One turn of this wheel is one act of a toy robot, at 4 rpm; 100,000 yearly. Datum: its 3 mm shaft and the gearbox's middle plane (x). Thrust bosses at −9.2 and 3.2.

- Drive: 10-tooth pinion, module 0.5, shift +0.35, centres 26.5, tip radius 3.15, reaching from x −9.2 to −1.7.
- Helmet follower, above, x −9.5 to −6.3, nose radius 1.5: lift 10 mm from radius 12.5, hanging 0.5 clear when shut. Rises 68–148°, falls 250–315°. 4 N, 10 if held.
- Jaw follower, above, x 0.2 to 2.6, nose radius 1.5: four 4 mm lifts from radius 13.5, starting at 122°, each 40° long. 5 N.
- Clutch gear, 31.5 below: a 24.2 mm flange at x −3, pushed 2.4 toward +x. Ramps 68–108° and 262–302°. 4 N.

Angles count from mid-walk.

Three followers must keep time with each other for the toy's life, so all three tracks and the 96-tooth wheel are one moulding. Acetal suits slow sliding under 10 N. Every track draws along the shaft, so the mould needs no slides.

The wheel lies at x −6 to −3.5. The helmet track stands on one side and the jaw track on the other, inside a rim of 41 to 45 mm that pushes the clutch flange.

Helmet track and rim stop at radius 22.5. The pinion's teeth come in to 26.5 − 3.15 = 23.35, which leaves 0.85 mm.

The helmet track rises from 12 to 22.5 mm in 80°, at a pressure angle of about 24°. The jaw lobes rise in 20°, at about 37°, which a guided 5 N follower can take. The helmet track is a 1.8 mm wall, not a solid disc, so it cools evenly. So does the jaw track: its hollow follows the lobes, 1.8 mm in from the track along the radius, which leaves about 1.2 mm square to their steepest flanks. A round hollow would leave the lobes solid, 5.3 mm thick on a 1.3 mm wall, and they would sink. Hubs on both sides run to the thrust faces.

The model, in build123d:

```python
"""Sequence cam. One turn is one performance: a face rim slides the shift gear, one track lifts the tappet and one the jaw rod.
Drawn about its shaft, with z along the brief's x from the gearbox's middle plane, and y up; it turns anticlockwise as seen from +z."""

import math
from build123d import *

DRAFT = 0.7
LEAD_IN = 0.5  # depth of the chamfer at the mouth of a bore
MODULE = 0.5
BACKLASH = 0.1
SHIFT = 0.35
BORE_PLAY = 0.1
PINION = 10
CAM_WHEEL = 96


def polar(centre, radius, angle):
    return centre[0] + radius * math.cos(math.radians(angle)), centre[1] + radius * math.sin(math.radians(angle))


FACE = 2.5
CAM_X = (-9, 3)
SHIFT_FLANGE_X = -3
SHIFT_TRAVEL = 2.4
CAM_WHEEL_X = -6
CLUTCH_OUT, CLUTCH_RAMP = (108, 262), 40
HELMET_TIMES, HELMET_BASE, HELMET_LIFT, HELMET_RELIEF = (68, 148, 250, 315), 12.5, 10, 0.5
JAW_START, JAW_LOBES, JAW_PITCH, JAW_TIMES, JAW_BASE, JAW_LIFT = 122, 4, 40, (0, 20, 21, 36), 13.5, 4
CAM_SHAFT = (3, 28)
PLANES = {"X": (Plane.YZ, 1), "Y": (Plane.XZ, -1), "Z": (Plane.XY, 1)}


def outline(points, inset=0, radius=0):
    anticlockwise = sum(a[0] * b[1] - a[1] * b[0] for a, b in zip(points, [*points[1:], points[0]])) > 0
    with BuildSketch() as sketch:
        Polygon(*(points if anticlockwise else points[::-1]), align=None)
        if inset:
            offset(amount=-inset, kind=Kind.INTERSECTION)
        if radius:
            fillet(sketch.vertices(), radius)
    return sketch.sketch


def prism(sketch, axis, start, end, taper=DRAFT):
    """The sketch, drawn across the axis at start and extruded to end, narrowing by taper."""
    plane, way = PLANES[axis]
    base, toward = plane.offset(start * way), plane.z_dir * math.copysign(1, (end - start) * way)
    with BuildPart() as body:
        for face in sketch.moved(base.location).faces():
            with BuildPart() as lump:
                extrude(face, abs(end - start), dir=toward)
                if taper:
                    draft([side for side in lump.faces() if abs(side.normal_at().dot(toward)) < 0.5], Plane(base.origin, z_dir=toward), taper)
    return body.part


def post(at, diameter, axis, start, end, taper=0):
    """A round boss, pin or hole along the axis."""
    plane, way = PLANES[axis]
    length = abs(end - start)
    base = Plane(plane.offset(start * way).from_local_coords(at), z_dir=plane.z_dir * way * (end - start))
    if taper:
        return Solid.make_cone(diameter / 2, diameter / 2 - length * math.tan(math.radians(taper)), length, base)
    return Solid.make_cylinder(diameter / 2, length, base)


def lead_in(at, diameter, axis, mouth, way, depth=LEAD_IN):
    """The 45 degree chamfer of a bore that starts at mouth and runs that way along the axis."""
    return post(at, diameter + 2 * depth + 0.2, axis, mouth - way * 0.1, mouth + way * (depth + 0.1), 45)


def toothed(count, shift=0):
    """An involute spur wheel of 20 degrees, with a tooth on +x."""
    pressure, pitch = math.radians(20), MODULE * count / 2
    base, root, tip = pitch * math.cos(pressure), pitch - MODULE * (1.25 - shift), pitch + MODULE * (shift + (0.95 if count == PINION else 1))
    involute = lambda r: math.tan(a := math.acos(base / r)) - a
    half = lambda r: math.degrees((MODULE * (math.pi / 2 + 2 * shift * math.tan(pressure)) - BACKLASH / 2) / (2 * pitch) + involute(pitch) - involute(r))
    start = max(base, root)
    edges = []
    for k in range(count):
        flanks = [[polar((0, 0), r, 360 * k / count + way * half(r)) for r in (start, (start + tip) / 2, tip)] for way in (-1, 1)]
        gap = [flanks[1][0], polar((0, 0), start, 360 * (k + 1) / count - half(start))]
        if root < base - 0.05:
            gap[1:1] = [polar((0, 0), root, 360 * k / count + half(base)), polar((0, 0), root, 360 * (k + 1) / count - half(base))]
        edges += [Edge.make_three_point_arc(*flanks[0]), Edge.make_line(flanks[0][2], flanks[1][2]), Edge.make_three_point_arc(*flanks[1][::-1]), *map(Edge.make_line, gap, gap[1:])]
    return Face(Wire(edges))


def wheel(count, shift, start, end):
    return prism(toothed(count, shift), "Z", start, end, 0)


def hub(diameter, start, end, taper=0):
    return post((0, 0), diameter, "Z", start, end, taper)


def running_bore(shaft, start, end):
    diameter = shaft[0] + BORE_PLAY
    return [hub(diameter, start, end), lead_in((0, 0), diameter, "Z", start, 1, 0.3), lead_in((0, 0), diameter, "Z", end, -1, 0.3)]


def track(steps, inset=0):
    """A cam's outline through (degrees of turn, radius), as a follower above it meets them."""
    spot = lambda turn, radius: polar((0, 0), radius - inset, 90 - turn)
    with BuildSketch() as sketch:
        with BuildLine():
            for (a, r), (b, s) in zip(steps, [*steps[1:], (steps[0][0] + 360, steps[0][1])]):
                ThreePointArc(spot(a, r), spot((a + b) / 2, math.sqrt(r * s)), spot(b, s))
        make_face()
    return sketch.sketch


start, end = CAM_X
face, low = CAM_WHEEL_X + FACE, SHIFT_FLANGE_X - 0.02
shut, wide = HELMET_BASE - HELMET_RELIEF, HELMET_BASE + HELMET_LIFT  # the tappet hangs clear, so the helmet's halves shut on each other
helmet = list(zip(HELMET_TIMES, (shut, wide, wide, shut)))
jaw = [(JAW_START + JAW_PITCH * k + turn, JAW_BASE + lift) for k in range(JAW_LOBES) for turn, lift in zip(JAW_TIMES, (0, JAW_LIFT, JAW_LIFT, 0))]
first, last = 270 - CLUTCH_OUT[0], 270 - CLUTCH_OUT[1]
with BuildPart() as rim:
    add(hub(45, face, low + SHIFT_TRAVEL))
    add(hub(41, face, low + SHIFT_TRAVEL), mode=Mode.SUBTRACT)
    walking = [polar((0, 0), 40, first + (last + 360 - first) * k / 4) for k in range(5)]
    with BuildPart(mode=Mode.SUBTRACT):
        add(prism(outline([(0, 0), *walking]), "Z", low, low + SHIFT_TRAVEL + 1, 0))
        for top, foot in ((first, first + CLUTCH_RAMP), (last, last - CLUTCH_RAMP)):
            a, b, c = Vector(0, 0, low), Vector(*polar((0, 0), 20, foot), low), Vector(*polar((0, 0), 20.4, top), low + SHIFT_TRAVEL)
            normal = (b - a).cross(c - a)
            ramp = prism(outline([(0, 0), polar((0, 0), 40, top), polar((0, 0), 40, foot)]), "Z", low, low + SHIFT_TRAVEL + 1, 0)
            add(ramp.split(Plane(a, z_dir=normal * math.copysign(1, normal.Z)), Keep.BOTTOM), mode=Mode.SUBTRACT)
with BuildPart() as cam:
    add([wheel(CAM_WHEEL, -SHIFT, CAM_WHEEL_X, face), rim.part])
    add(prism(track(helmet), "Z", CAM_WHEEL_X, start, 0) - prism(track(helmet, 1.8), "Z", CAM_WHEEL_X, start, 0))
    add(prism(track(jaw), "Z", face, end - 0.2, 0.5) - prism(track(jaw, 1.8), "Z", end, face, 1))  # the hollow follows the lobes, so that they don't sink
    add([hub(6.2, CAM_WHEEL_X, start), hub(6.2, face, end, DRAFT)])
    add(running_bore(CAM_SHAFT, start, end), mode=Mode.SUBTRACT)

result = cam.part
```
